Drives an underwater survey vehicle; five a year, plus spares. Distances aft of the front of its drive hexagon.
- Hexagon: 24 across flats, 20 long, fixed on the shaft.
- The shaft goes on at 12 across to a shoulder at 36, then M8. A nut pulls a 21 mm washer against that shoulder.
- The motor's end face is 48 across and 2 in front.
- Working points: 1.5 m/s at 670 rpm and 0.7 N m; 3.3 m/s at 1,460 rpm and 3.2 N m; 4.5 m/s at 2,000 rpm and 6 N m for 30 s.
- Runs both ways, in sea water, near coral, ropes and swimmers' hands.
- Crews change it on deck with one spanner.

The speeds set the pitch. 4.5 m/s at 2,000 rpm is 135 mm a turn, so I take 140, eased towards the hub for less twist: the blades have 136 at seven tenths of the radius and about 110 at the root. The slower water behind the hull supplies the rest of the slip. That has to be tested.

Three blades end in a ring 194 across, 18 long and 2.5 thick. It keeps the tips off coral and fingers at the side, and it ties the blades together, so they can be slim: from 7 thick at the root to 3.5. The sections are symmetric, because it also runs astern.

The ring reaches 9 to each side of its middle, because the blades' trailing corners lie about 8.5 behind it: a ring 13 long would leave them standing about 2 mm out. Even so, hands and ropes can get between the blades from ahead and astern, so the thruster must not run with anyone within reach. On deck the start cap stays off the charging port until the launch, and the thruster is started only when all hands are clear. In the water, whoever comes to the vehicle brings a magnet and first passes it over the hull's port side, at the shaft's height and some 660 ahead of the propeller: a switch under the skin there cuts the thruster.

Ring and twisted blades in one piece would need a costly mould. Printed from PA12 powder they need none, and a spare is just another print.

The hub is 36 long, like the shaft up to its shoulder, so the washer keeps the propeller on without crushing the nylon. A hexagonal pocket, 24.3 across flats, takes the torque over six faces, with at least 7 mm of nylon round its corners. Outside, the hub tapers from 48, flush with the motor, to 34.

The part in CadQuery (millimetres):

```python
"""Propeller. x runs forward along the shaft; the front of the drive hexagon, from which the brief measures aft, is at x = -727."""

from math import atan, cos, hypot, pi, sin, sqrt
import cadquery as cq

TRAILING_EDGE = 1.2
BELL_R = 24
SHAFT_R = 6
DRIVER_FLATS = 24
DRIVER_LONG = 20
HUB_X, PROP_X, PROP_R, PROP_RING, PROP_PITCH, PROP_BLADES = (-763, -727), -745, 97, (2.5, 18), 140, 3  # the ring is long enough to cover the blades' trailing corners
PROP_BLADE = [(12, 28, 7, 0), (35, 44, 6, 2), (60, 62, 4.5, 6), (82, 64, 3.5, 11), (98, 46, 3, 17)]  # radius, chord, thickness, skew


def around(count, first=0):
    return [first + 360 * k / count for k in range(count)]


def even(rows, count):
    """Rows at even steps along curves that pass through the given ones without overshoot, for a fair loft."""
    steps = [hypot(b[0] - a[0], max(abs(v - u) for u, v in zip(a[1:], b[1:]))) for a, b in zip(rows, rows[1:])]
    rates = [[(v - u) / h for u, v in zip(a, b)] for a, b, h in zip(rows, rows[1:], steps)]
    slopes = [rates[0], *([2 * p * q / (p + q) if p * q > 0 else 0 for p, q in zip(a, b)] for a, b in zip(rates, rates[1:])), rates[-1]]
    out = []
    for i in range(count - 1):
        s, k = i * sum(steps) / (count - 1), 0
        while s > steps[k]:
            s, k = s - steps[k], k + 1
        t, h = s / steps[k], steps[k]
        out.append([(1 + 2 * t) * (1 - t) ** 2 * a + t * (1 - t) ** 2 * h * p + t * t * (3 - 2 * t) * b + t * t * (t - 1) * h * q for a, b, p, q in zip(rows[k], rows[k + 1], slopes[k], slopes[k + 1])])
    return [*out, rows[-1]]


def foil(nose, tail, thick, plane):
    """A symmetric NACA section with a blunt trailing edge."""
    def half(u):
        return 5 * thick * (0.2969 * sqrt(u) - 0.126 * u - 0.3516 * u ** 2 + 0.2843 * u ** 3 - 0.1036 * u ** 4) + u * TRAILING_EDGE / 2
    steps = range(-8, 9)
    points = [cq.Vector(nose + (tail - nose) * (k / 8) ** 2, half((k / 8) ** 2) * (1 if k > 0 else -1), 0) for k in steps]
    edges = [cq.Edge.makeSpline(points, parameters=list(steps)), cq.Edge.makeLine(points[-1], points[0])]
    return cq.Wire.assembleEdges(edges).moved(cq.Location(plane))


sections = []
for r, chord, thick, skew in even(PROP_BLADE, 9):
    pitch = atan(PROP_PITCH / (2 * pi * hypot(r, 16)))
    plane = cq.Plane(origin=(PROP_X, skew, r), xDir=(-sin(pitch), cos(pitch), 0), normal=(0, 0, 1))
    sections.append(foil(-chord / 2, chord / 2, thick, plane))
ring_thick, ring_long = PROP_RING
vane = cq.Workplane(obj=cq.Solid.makeLoft(sections)).intersect(
    cq.Workplane("YZ", origin=(PROP_X - 30, 0, 0)).circle(PROP_R - 1).extrude(60)
)

hub = (
    cq.Workplane("XY")
    .moveTo(HUB_X[0], 0)
    .lineTo(HUB_X[0], 17)
    .radiusArc((HUB_X[1], BELL_R), 150)
    .lineTo(HUB_X[1], 0)
    .close()
    .revolve(360, (0, 0, 0), (1, 0, 0))
)
ring = (
    cq.Workplane("YZ", origin=(PROP_X - ring_long / 2, 0, 0))
    .circle(PROP_R)
    .circle(PROP_R - ring_thick)
    .extrude(ring_long)
)
bore = cq.Workplane("YZ", origin=(HUB_X[0], 0, 0)).circle(SHAFT_R + 0.3 / 2).extrude(40)
driver = (
    cq.Workplane("YZ", origin=(HUB_X[1], 0, 0))
    .polygon(6, 2 * (DRIVER_FLATS + 0.3) / sqrt(3))
    .extrude(-DRIVER_LONG)
)

propeller = hub.union(ring)
for a in around(PROP_BLADES, 50):
    propeller = propeller.union(vane.rotate((0, 0, 0), (1, 0, 0), a))
propeller = propeller.cut(bore).cut(driver)

result = propeller
```
